Please design the replaceable cutting tip of a lathe tool for stainless steel and nickel alloys. Take the pocket floor as z = 0 and the lever hole's axis as centre.

- Two upright pocket walls, 80° apart, each touch the tip 6.35 ±0.04 mm from the axis.
- The lever needs a Ø5.16 ±0.08 mm through hole and pulls with 1,500 N.
- The working nose has a radius of 0.8 mm. Its point lies 9.43 mm from the axis and 4.76 ±0.13 mm above the floor.
- The pocket leans 6° down towards the work both ways.

Cuts reach 3 mm deep at 0.3 mm per turn. They load the nose with 2,250 N down, 900 N feed and 400 N radial, hot and under emulsion. Chips must break. Edges not yet used must stay off the floor. We need 500,000 a year, and cost is judged per fresh 80° nose.

Cost per nose decides the form: a rhombus with the same cutting face above and below, giving four 80° noses. Square flanks fit the upright walls either way up, and the pocket's lean supplies the clearance.

Tungsten carbide stands the heat and the bending at the nose. Pressing and sintering form the grooves without work on each edge. Only the two islands are ground. They stand 0.08 mm above the noses, so idle edges clear the floor and the wheel.

The rake falls at about 15° at mid-side, leaving 9° after the lean, and more gently towards the nose for strength. Each edge bows down by 0.5 mm so that the nose enters first. A groove with a 0.8 mm floor radius turns the chip against a back wall, about 45° steep at mid-side.

The hole's mouths widen to Ø6.1 mm to guide the lever. Each ends in a 0.15 mm flat, which spares the punch a feather edge. Honing and a thin TiAlN coating finish the edges.

The part in FreeCAD (millimetres):

```python
"""Insert, with z = 0 in its middle plane, 2.42 above the pocket floor."""

from math import cos, radians, sin, tan

import FreeCAD as App
import Part
from FreeCAD import Vector

INSCRIBED = 12.7
THICKNESS = 4.76  # s of ISO 1832, +/-0.13: from the edge at a nose to the opposite seat
NOSE_ANGLE = 80
NOSE_R = 0.8
BORE = 5.16
ISLAND_PROUD = 0.08  # above the noses, so that idle edges clear the pocket floor
SEAT = (THICKNESS + ISLAND_PROUD) / 2  # from the middle plane
NOSE_Z = SEAT - ISLAND_PROUD
EDGE_DIP = 0.5  # at mid-side
NOSE_RAKE = 12
RAKE_WIDTH = 1.1
FLOOR_R = 0.8
RUN_OUT = 0.1  # of the rake face past the flanks
ISLAND_LENGTH = 13.7  # to sharp corners
ISLAND_WIDTH = 11.9
ISLAND_HOLLOW = 0.2  # at mid-side
RIDGE_R = 0.5
MOUTH = 6.1
MOUTH_DEPTH = 0.4
MOUTH_ANGLE = 30  # from the axis
MOUTH_R = 0.15  # leaves a land of 0.15 for the punch's lip


def diagonals(inset=0):
    """Length and width of the rhombus that lies so far inside the flanks."""
    across, half_angle = INSCRIBED - 2 * inset, radians(NOSE_ANGLE / 2)
    return across / sin(half_angle), across / cos(half_angle)


LENGTH = diagonals(NOSE_R)[0] + 2 * NOSE_R  # over the corner radii


def arc_middle(start, end, tangent):
    """Middle of the arc to end that leaves start along the unit vector tangent."""
    chord = end - start
    ahead = chord / chord.Length
    cosine = tangent.dot(ahead)
    return (start + end) / 2 + (tangent - ahead * cosine) * (chord.Length / 2 / (1 + cosine))


def contour(length, width, corner_r, z, dip=0, hollow=0):
    """A rhombus with round corners and its noses at height z, whose sides bow down by dip and inward by hollow."""
    nose, shoulder = Vector(length / 2, 0, 0), Vector(0, width / 2, 0)
    along = (shoulder - nose).normalize()
    start = nose + along * (corner_r * length / width)
    end = shoulder - along * (corner_r * width / length)
    middle = (start + end) / 2 + Vector(-along.y * hollow, along.x * hollow, -dip)
    curve = Part.Arc(start, middle, end) if dip or hollow else Part.LineSegment(start, end)
    side = curve.toShape()

    across_nose = Vector(start.x, -start.y, 0)
    tip = arc_middle(start, across_nose, side.tangentAt(side.FirstParameter) * -1)
    across_shoulder = Vector(-end.x, end.y, 0)
    top = arc_middle(end, across_shoulder, side.tangentAt(side.LastParameter))
    half = [
        Part.Arc(across_nose, tip, start).toShape(),
        side,
        Part.Arc(end, top, across_shoulder).toShape(),
        side.mirror(Vector(0, 0, 0), Vector(1, 0, 0)),
    ]
    other_half = [edge.rotated(Vector(0, 0, 0), Vector(0, 0, 1), 180) for edge in half]
    return Part.Wire(half + other_half).translated(Vector(0, 0, z - tip.z))


def rake_contour(inset, corner_r):
    """The line on the rake face that runs so far inside the cutting edges."""
    behind_nose = (LENGTH - diagonals(inset + corner_r)[0]) / 2 - corner_r
    return contour(*diagonals(inset), corner_r, NOSE_Z - behind_nose * tan(radians(NOSE_RAKE)), dip=EDGE_DIP)


def edge_middle(edge):
    """The point halfway along an edge."""
    return edge.valueAt((edge.FirstParameter + edge.LastParameter) / 2)


base = contour(*diagonals(-RUN_OUT), NOSE_R + RUN_OUT, 0)
rim = rake_contour(-RUN_OUT, NOSE_R + RUN_OUT)
floor = rake_contour(RAKE_WIDTH, RIDGE_R)
island = contour(ISLAND_LENGTH, ISLAND_WIDTH, RIDGE_R, SEAT, hollow=ISLAND_HOLLOW)

# Rake face, groove floor, back wall and island
body = Part.makeLoft([base, rim, floor, island], True, True)
floor_edges = [e for e in body.Edges if floor.distToShape(Part.Vertex(edge_middle(e)))[0] < 0.01]
body = body.makeFillet(FLOOR_R, floor_edges)

# Bore and its mouth
land_z = SEAT - MOUTH_DEPTH
foot = Vector(MOUTH / 2 - MOUTH_DEPTH * tan(radians(MOUTH_ANGLE)), 0, land_z)
wall = Vector(sin(radians(MOUTH_ANGLE)), 0, cos(radians(MOUTH_ANGLE)))
setback = MOUTH_R * tan(radians(90 - MOUTH_ANGLE) / 2)
land_end = foot - Vector(setback, 0, 0)
wall_start = foot + wall * setback
mouth_arc = Part.Arc(land_end, arc_middle(land_end, wall_start, Vector(1, 0, 0)), wall_start).toShape()
outline = Part.makePolygon([
    wall_start,
    Vector(MOUTH / 2, 0, SEAT),
    Vector(0, 0, SEAT),
    Vector(0, 0, 0),
    Vector(BORE / 2, 0, 0),
    Vector(BORE / 2, 0, land_z),
    land_end,
])
bore = Part.Face(Part.Wire([mouth_arc] + outline.Edges))
body = body.cut(bore.revolve(Vector(0, 0, 0), Vector(0, 0, 1), 360))

body = body.fuse(body.mirror(Vector(0, 0, 0), Vector(0, 0, 1)))  # the underside repeats the top

# Flanks and corner radii, square to the seat
flanks = Part.Face(contour(*diagonals(), NOSE_R, -THICKNESS)).extrude(Vector(0, 0, 2 * THICKNESS))
body = body.common(flanks)

result = body
Part.show(result)
```
